A robot vacuum's fan draws air down from a duct through a round eye. This part closes the joint between the two. Radii are from the fan's axis.

- Fan below: 22 mm eye in a top that is flat out to radius 20.
- Duct above: flat underside, 1.0 mm from the fan, with a matching 22 mm hole. On one side the duct's edge passes only 12.3 from the axis, and there the hole is cut off straight at 9.6.
- Both neighbours are screwed down separately, so the gap may vary a little.
- Suction of 2,700 Pa, continuous, with filtered air.
- The fan turns at 27,000 rpm, and its hum should not pass to the duct.
- It must stay in place while the duct is lowered on.
- 50,000 a year.

Soft foam fills a gap that varies and passes on little of the fan's hum, which a hard ring would not do. A plain ring is cut from sheet on a steel-rule die and glued under the duct, so it comes down with it.

At 1.5 thick it is squeezed to the 1.0 gap, by a third, which leaves some contact if the gap grows. The bore is 22, equal to the eye, so the ring does not throttle the air. The outside is 30, a band 4 wide.

On the duct's narrow side only 1.3 mm of that band is covered, from radius 11 to 12.3, and the rest stands free. A wider ring would not help there. This is the weak place, and its leak is to be tested.

CAD program (CadQuery, mm):

```python
"""Blower gasket."""

import cadquery as cq

result = cq.Workplane("XY").circle(30 / 2).circle(22 / 2).extrude(1.5)
```
